When a crew member tugs at a quadcopter's battery plug, the pull must not reach the solder joints on its power board. Something between the two body plates has to hold the leads.

The lower plate's top face is the datum, and the upper plate's underside lies 30 mm above it. That plate goes on last, by its own screws, and must seat fully. Two soft leads, 5.5 mm across and 14 mm apart, run side by side just under it toward the tail. A 2.6 mm signal lead runs the other way between them, 17 mm up, and must stay loose. It comes ready-made, and its plug, up to 10 × 4 mm in section, must pass too. Two 2.9 × 9.5 tapping screws come up through the 2 mm lower plate, 15 mm apart. Use is outdoors, in dry weather. Yearly need: 300.

The upper plate can do the clamping when the body is closed, so the piece needs no lid or tie. It is a post, 23 × 8 mm, with two open grooves in its top. Under the plate each groove leaves 4.7 mm of height for a 5.5 mm lead, so closing the body squeezes both by 0.8 mm. The post is 29.7 mm high, 0.3 mm short of the gap, and does not hold the plate off its seats.

A round window of 11 mm, centred 17 mm up, lets the signal lead pass loosely. Its plug, at most 10.8 mm from corner to corner, goes through first. From below, two 2.2 mm pilot holes, 9 mm deep, take the tapping screws, which reach in 7.5 mm.

At 300 a year a mould would not be worth making for this. I print it in PA12, which is tough enough to hold self-tapped threads.

The model, in OpenSCAD:

```openscad
// Cord grip. Stands between the plates; the upper plate squeezes the battery leads into its grooves. The signal lead passes through its window.

$fn = 96;
eps = 0.01;

GAP = 30;  // between the plates
BATTERY_PAD_X = 7;
BATTERY_WIRE = 5.5;

// takes the pull on the battery leads
GRIP_W = 23;
GRIP_T = 8;
GRIP_SQUEEZE = 0.8;
GRIP_WINDOW = 11;
GRIP_WINDOW_Z = 17;
GRIP_R = 2;

GRIP_H = GAP - 0.3;
GRIP_SCREW_X = 7.5;
GRIP_PILOT = 2.2;
GRIP_PILOT_DEEP = 9;

module rounded_rectangle(w, h, r) {
    offset(r = r)
        square([w - 2 * r, h - 2 * r], center = true);
}

// upright slot, centred, with its overall length and width
module slot(length, width) {
    hull()
        for (side = [-1, 1])
            translate([0, side * (length - width) / 2])
                circle(d = width);
}

module grip() {
    difference() {
        linear_extrude(height = GRIP_H)
            rounded_rectangle(GRIP_W, GRIP_T, GRIP_R);

        // battery lead grooves and signal lead window
        rotate([90, 0, 0])
            linear_extrude(height = 2 * GRIP_T, center = true) {
                for (x = [-BATTERY_PAD_X, BATTERY_PAD_X])
                    translate([x, GAP + GRIP_SQUEEZE])
                        slot(2 * BATTERY_WIRE, BATTERY_WIRE + 0.1);
                translate([0, GRIP_WINDOW_Z])
                    circle(d = GRIP_WINDOW);
            }

        // screw pilots, from below
        for (x = [-GRIP_SCREW_X, GRIP_SCREW_X])
            translate([x, 0, -eps])
                cylinder(d = GRIP_PILOT, h = GRIP_PILOT_DEEP + eps);
    }
}

grip();
```
